We need the seal for a small battery cover on the back of a robot's foot, which is sprayed with coolant and must keep to IP65.

The cover's rim closes metal to metal on a flat steel plate. Round the inside of the rim runs a step for the seal, 1.6 mm deep and 4 mm wide, open toward the cavity. Its outer edge measures 100 × 82 mm with 9 mm corners. The cavity is 92 × 74 mm with 5 mm corners. The cover's four screws stand outside the step.

The cover comes off only when cells are changed, and the seal should survive that. Quantity is 150 a year.

Because the rim seats on metal, the step alone decides the squeeze. Sheet 2 mm thick in a 1.6 mm step is pressed by 0.4 mm, a fifth of its thickness, however hard the screws are tightened.

The outside is 99.6 × 81.6 mm with 8.8 mm corners, which leaves 0.2 mm all round so that it drops in without buckling. The inside follows the cavity at 92 × 74 mm. The strip is therefore 3.8 mm wide. Squeezed rubber must go somewhere, and here it can bulge into the open cavity.

The seal is cut from NBR sheet, 2 mm thick. EPDM stands water and weather but swells in mineral oil. Most coolants are emulsions of such oil in water, so EPDM does not suit this cover and could not be trusted to keep IP65. NBR stands both oil and water. It weathers less well, but here the metal rim covers it. Laser cutting needs no tool, which suits 150 a year, and one closed ring has no joint to leak.

The part in build123d (millimetres):

```python
"""Battery gasket."""

from typing import NamedTuple
from build123d import *

def level(z):
    return Plane.XY.offset(z)


def sketch(plane, corners):
    """A polygon; a third number rounds that corner."""
    with BuildSketch(plane) as shape:
        Polygon(*[c[:2] for c in corners], align=None)
        for u, v, r in (c for c in corners if len(c) > 2 and c[2]):
            fillet(shape.vertices().sort_by_distance((u, v, 0))[0], r)
    return shape.sketch


def box(u0, u1, v0, v1, r=0):
    return [(u0, v0, r), (u1, v0, r), (u1, v1, r), (u0, v1, r)]


def machine(*work):
    """Cuts seats, flats and holes from the part that is being built."""
    for feature in work:
        cutter = feature.cutter()
        with Locations(*feature.places()):
            add(cutter, mode=Mode.SUBTRACT)


def plate(outline, cutouts, thickness, *work):
    with BuildPart() as sheet:
        extrude(outline, amount=thickness)
        for cutout in cutouts:
            extrude(cutout, amount=thickness, mode=Mode.SUBTRACT)
        machine(*work)
    return sheet.part


class Hatch(NamedTuple):
    """A milled cover with a gasket in its rim; its z runs from the roof to the rim."""
    size: tuple
    height: float
    wall: float
    roof: float
    corner: float

    def outline(self, z, inset, r=0):
        u, v = (size / 2 - inset for size in self.size)
        return sketch(level(z), box(-u, u, -v, v, r or self.corner))

    def gasket(self, z=0, play=0.2):
        return self.outline(z, self.wall - GASKET_WIDTH + play, self.corner + GASKET_WIDTH - play), [self.outline(z, self.wall)]


GASKET_WIDTH = 4
GASKET_T = 2  # NBR sheet; the oil in coolant swells EPDM
HATCH = Hatch((112, 94), 30, 10, 3, 5)

result = plate(*HATCH.gasket(), GASKET_T)
```
